We need the load deck of a crate-carrying robot, which is also its service hatch. Datum: the robot's middle; x sideways, y to the rear, in mm.

It lies on two side rails, 20 wide, at x = ±185, and on cross rails at y = −155, 175 and 305. It fills a cover opening of 438 × 663 with 26 corners, from y = −331 to 332. The opening's front edge is bowed, with a radius of 2586: at the sides it lies 9 further back than in the middle. A mast foot, 214 × 62 with 8 corners, stands on the same frame at y = −292 and stays put when the deck comes off.

M4 threads for holding it down: x = ±164, y = −235, −90, 110, 240. Crate stops need M4 threads at x = ±90, y = −137 and 217. A snap-in hand grip needs a 92 × 34 cut-out at y = 270. A stiffening tube, 346 long, joins the underside at y = 15; a rubber mat covers the top.

Load: 100 kg on a 470 × 330 crate foot centred at y = 40. 600 a year.

The crate's foot is 470 mm wide and bears over both side rails, so most of the load goes straight down through the sheet. That allows 2 mm S235, laser cut flat, with the tube welded under the open middle for loads set down there.

The outline is 435 × 660 mm, 1.5 mm clear of the cover all round. At the front, a notch runs out to the edge round the mast foot with 1 mm of play. With a closed hole the mast would have to come off first; this way the deck lifts and slides away to the rear after eight screws.

Those screws pass through 5 mm holes, which forgive small errors between eight welded-on threads. Two millimetres of steel is too thin for a good M4 thread, so the four crate-stop holes are 5.4 mm, for self-clinching nuts pressed in from below. The grip's cut-out has 4 mm corners. The plate is coated once its tube is on.

The part in CadQuery (millimetres):

```python
"""Deck plate."""

import math
import cadquery as cq

DECK_Z = 315
SIDES = (-1, 1)
SHEET = 2
CLINCH = {3: (4.2, 6.3, 1.5), 4: (5.4, 7.9, 2), 6: (8.7, 11, 4)}  # self-clinching nut: hole, body, height


def tan(degrees):
    return math.tan(math.radians(degrees))


def both(*points):
    """Each point, and its twin on the other side of the robot."""
    return [(side * x, *rest) for x, *rest in points for side in SIDES]


BOW_R = 2600  # the front's curve in plan
TIER_Z = 147
UPPER_Z, UPPER_TOP, UPPER_W, UPPER_FRONT, UPPER_REAR, UPPER_R = TIER_Z + 4, DECK_Z - 2, 466, -345, 346, 40  # the cover round the deck: foot, top, width, front, rear and corner radius
UPPER_DRAFT = 1
RIM_W = 11
RECESS = (UPPER_TOP - UPPER_Z) * tan(UPPER_DRAFT) + RIM_W  # from the cover's foot inward to its opening for the deck
LEDGE_SCREWS = both((206, -270), (206, 15), (206, 270))
DECK_GAP = 1.5
TUBE = 20
RAIL_X = 185
CROSS_L = 2 * RAIL_X - TUBE
TAB_HOLE = LEDGE_SCREWS[1][0] - RAIL_X - TUBE / 2
DECK_SCREWS = both(*[(CROSS_L / 2 - TAB_HOLE, y) for y in (-235, -90, 110, 240)])
PULL_CUT = (92, 34)
PULL_Y = 270
MAST_Y = -292
MAST_FOOT = (214, 62)
MAST_FOOT_R = 8
CRATE = (505, 365)
CRATE_Y = 40
CRATE_RECESS = 14
CRATE_WALL = 2.5
CRATE_SOLE = [size - 2 * (CRATE_RECESS + CRATE_WALL + 1) for size in CRATE]
LOAD_STOP = (240, 18, 12)
LOAD_STOP_PLAY = 3
LOAD_STOP_SCREW_X = 90
LOAD_STOP_Y = (CRATE_SOLE[1] + LOAD_STOP[1]) / 2 + LOAD_STOP_PLAY
LOAD_STOP_SCREWS = both(*[(LOAD_STOP_SCREW_X, CRATE_Y + s * LOAD_STOP_Y) for s in SIDES])


def plan(half, front, rear, bow=BOW_R):
    """The robot's outline from above: straight sides and rear, a bowed front."""
    corner = front + bow - math.sqrt(bow**2 - half**2)
    return (
        cq.Workplane("XY")
        .moveTo(-half, corner)
        .threePointArc((0, front), (half, corner))
        .lineTo(half, rear)
        .lineTo(-half, rear)
        .close()
    )


def upper_plate(inset, t):
    outline = plan(UPPER_W / 2 - inset, UPPER_FRONT + inset, UPPER_REAR - inset, BOW_R - inset)
    return outline.extrude(t).edges("|Z").fillet(UPPER_R - inset)


def mast_seat(play=0):
    """The mast foot's outline, drawn on toward the front."""
    return (
        cq.Sketch()
        .push([(0, MAST_Y - MAST_FOOT[1] / 2)])
        .rect(MAST_FOOT[0] + 2 * play, 2 * (MAST_FOOT[1] + play))
        .reset()
        .vertices()
        .fillet(MAST_FOOT_R + play)
    )


def deck_layer(t, hole, grip, stop_hole):
    """Open round the mast, so that the deck comes off by its eight screws alone."""
    pull = cq.Sketch().push([(0, PULL_Y)]).rect(*grip).reset().vertices().fillet(4)
    return (
        upper_plate(RECESS + DECK_GAP, t)
        .faces(">Z")
        .workplane(origin=(0, 0, 0))
        .placeSketch(mast_seat(1))
        .cutThruAll()
        .edges("|Z")
        .edges("<Y")
        .fillet(2)
        .faces(">Z")
        .workplane(origin=(0, 0, 0))
        .placeSketch(pull)
        .cutThruAll()
        .pushPoints(DECK_SCREWS)
        .hole(hole)
        .pushPoints(LOAD_STOP_SCREWS)
        .hole(stop_hole)
    )


result = deck_layer(SHEET, 5, PULL_CUT, CLINCH[4][0])
```
